- Front housing of a pipe crawler's camera platform: carries the rolling head's front bearing, encloses its gears and holds two lamps. 200 a year.
- Datum: roll axis, on the plane where it meets the flat plate behind, an octagon 120 mm wide and 86 mm high. Depths run forward.
- Gear, 58.8 mm over the teeth, on the axis; pinion of 11.4 mm, 33.9 mm above it; both end at 7.5.
- 6804 bearing (32 × 7) from 13 to 20. Seal, 35 × 6, from 21.5 to 27.5. Turning flange, 52 mm, from 28 to 34.
- Lamps M16 × 1.5 at 48 mm to each side, flange 20 × 5 mm, wires from the gear space.
- M4 screws from the front at (±41, -19) and (±41, 27); 3 mm dowels at (±31, 36) align this bearing with one behind.
- Head and accessory 1.6 kg, plus knocks. 0.7 bar inside; grit and water outside.

Bearing, seal and flange must run true to one another, and the wires need sealed passages, so I mill one block of 6061, 33 mm deep, and anodise it.

From behind, a pocket 8.5 mm deep follows gear, pinion and lamps in one outline. It leaves 1 mm ahead of the gear and lets the lamp wires pass. One O-ring groove follows the same outline. The bearing's bore continues from the pocket's floor.

The seal's bore is cut from the front. Between the two stays a 1.5 mm land with a 28.5 mm hole, which is the shoulder for both. In front, a 53 mm recess surrounds the 52 mm flange with a 0.5 mm gap, a labyrinth that keeps grit off the seal lip.

Lamp flanges sink 5 mm and finish flush, and the screw heads sit in counterbores, so nothing catches. The front edges are chamfered 1 mm.

CAD program (CadQuery, mm):

```python
"""Nose. z runs forward and y up; the origin is on the roll axis, 5 mm behind the brief's datum, at the back of the flat plate.
The sides are named for the nose lying on its back, front face up."""

import math
import cadquery as cq

SIDES = (-1, 1)  # left, right
CLEARANCE = {2: 2.4, 2.5: 2.9, 3: 3.4, 4: 4.5, 5: 5.5}
COUNTERBORE = {2: 4.3, 2.5: 5, 3: 6, 4: 7.5}
POINT = math.tan(math.radians(20)) / 2  # height of a 140 degree drill point over its diameter
GLAND = {1.5: (2.1, 1.15), 2: (2.8, 1.5)}  # O-ring cord: width and depth of its groove
LEAD_IN = 0.5
BEARINGS = {"6801": (12, 21, 5), "6001": (12, 28, 8), "6802": (15, 24, 5), "6002": (15, 32, 9), "6903": (17, 30, 7), "6804": (20, 32, 7)}
NOSE_PLATE = 5
NOSE_END = 38
NOSE_OUTLINE = [(40, -38), (60, -22), (60, 15), (33, 48), (-33, 48), (-60, 15), (-60, -22), (-40, -38)]
NOSE_SCREWS = [(s * 41, y) for s in SIDES for y in (-19, 27)]
NOSE_DOWELS, DOWEL_SLIP = [(s * 31, 36) for s in SIDES], 3.02  # they bring the two roll bearings in line
FINE = 0.6
FINE_PINION = 17
ROLL_TEETH = 96
ROLL_MOTOR = FINE * (FINE_PINION + ROLL_TEETH) / 2
LAMP_X = 48
NOSE_ROOM, NOSE_LAND = [(0, 0, 30.5), (LAMP_X, 0, 5.5), (0, ROLL_MOTOR, 8.5), (-LAMP_X, 0, 5.5)], 2.1
NOSE_ROOF = 13.5
ROLL_BEARING = 18
ROLL_SEAL = (25, 35, 6)
LABYRINTH = 32.5
SPINDLE_D = 52


def belt(flat, circles, grow=0):
    """Draws on flat the closed line round circles (x, y, radius), given counter-clockwise."""
    ring = [(x, y, r + grow) for x, y, r in circles]
    leave = [
        math.atan2(by - ay, bx - ax) - math.acos((r - q) / math.hypot(bx - ax, by - ay))
        for (ax, ay, r), (bx, by, q) in zip(ring, ring[1:] + ring[:1])
    ]

    def rim(k, angle):
        x, y, r = ring[k]
        return x + r * math.cos(angle), y + r * math.sin(angle)

    flat = flat.moveTo(*rim(0, leave[0]))
    for k in [*range(1, len(ring)), 0]:
        turn = (leave[k] - leave[k - 1]) % math.tau
        flat = flat.lineTo(*rim(k, leave[k - 1])).threePointArc(rim(k, leave[k] - turn / 2), rim(k, leave[k]))
    return flat.close()


def groove(flat, circles, cord, grow=0):
    """The plan of an O-ring groove."""
    half = GLAND[cord][0] / 2
    return belt(belt(flat, circles, grow + half), circles, grow - half)


back = cq.Workplane("XY", origin=(0, 0, NOSE_PLATE))
nose = (
    back.polyline(NOSE_OUTLINE).close()
    .extrude(NOSE_END - NOSE_PLATE)
    .edges("|Z").fillet(5)
    .faces(">Z").chamfer(1)
)
nose = nose.cut(belt(back, NOSE_ROOM).extrude(NOSE_ROOF - NOSE_PLATE))  # room for gears and leads
nose = nose.cut(groove(back, NOSE_ROOM, 1.5, NOSE_LAND).extrude(GLAND[1.5][1]))

d, width = BEARINGS["6804"][1:]
seal_d, seal_width = ROLL_SEAL[1:]
roll_bore = (
    cq.Workplane("XZ")
    .polyline([
        (0, NOSE_ROOF),
        (d / 2 + 0.3, NOSE_ROOF),
        (d / 2, NOSE_ROOF + 0.3),
        (d / 2, ROLL_BEARING + width),
        (28.5 / 2, ROLL_BEARING + width),
        (28.5 / 2, LABYRINTH - seal_width),
        (seal_d / 2, LABYRINTH - seal_width),
        (seal_d / 2, LABYRINTH - LEAD_IN),
        (seal_d / 2 + LEAD_IN, LABYRINTH),
        ((SPINDLE_D + 1) / 2, LABYRINTH),  # labyrinth against grit
        ((SPINDLE_D + 1) / 2, NOSE_END),
        (0, NOSE_END),
    ])
    .close()
    .revolve(360, (0, 0), (0, 1))
)
nose = nose.cut(roll_bore)

front = cq.Workplane("XY", origin=(0, 0, NOSE_END))
lamps = front.pushPoints([(s * LAMP_X, 0) for s in SIDES])
for lamp_d, depth in ((20.5, 5), (16, 16), (14.5, 19), (8, NOSE_END - NOSE_ROOF)):  # M16 x 1.5 for the lamps
    nose = nose.cut(lamps.circle(lamp_d / 2).extrude(-depth))

nose = (
    nose.copyWorkplane(front)
    .pushPoints(NOSE_SCREWS)
    .cboreHole(CLEARANCE[4], COUNTERBORE[4], 6)
)

dowel_hole = (
    cq.Workplane("XZ")
    .polyline([
        (0, 0),
        (DOWEL_SLIP / 2, 0),
        (DOWEL_SLIP / 2, 6.5),
        (1.4, 6.5),
        (1.4, 7.5),
        (0, 7.5 + POINT * 2.8),
    ])
    .close()
    .revolve(360, (0, 0), (0, 1))
)
for x, y in NOSE_DOWELS:
    nose = nose.cut(dowel_hole.translate((x, y, NOSE_PLATE)))

result = nose
```
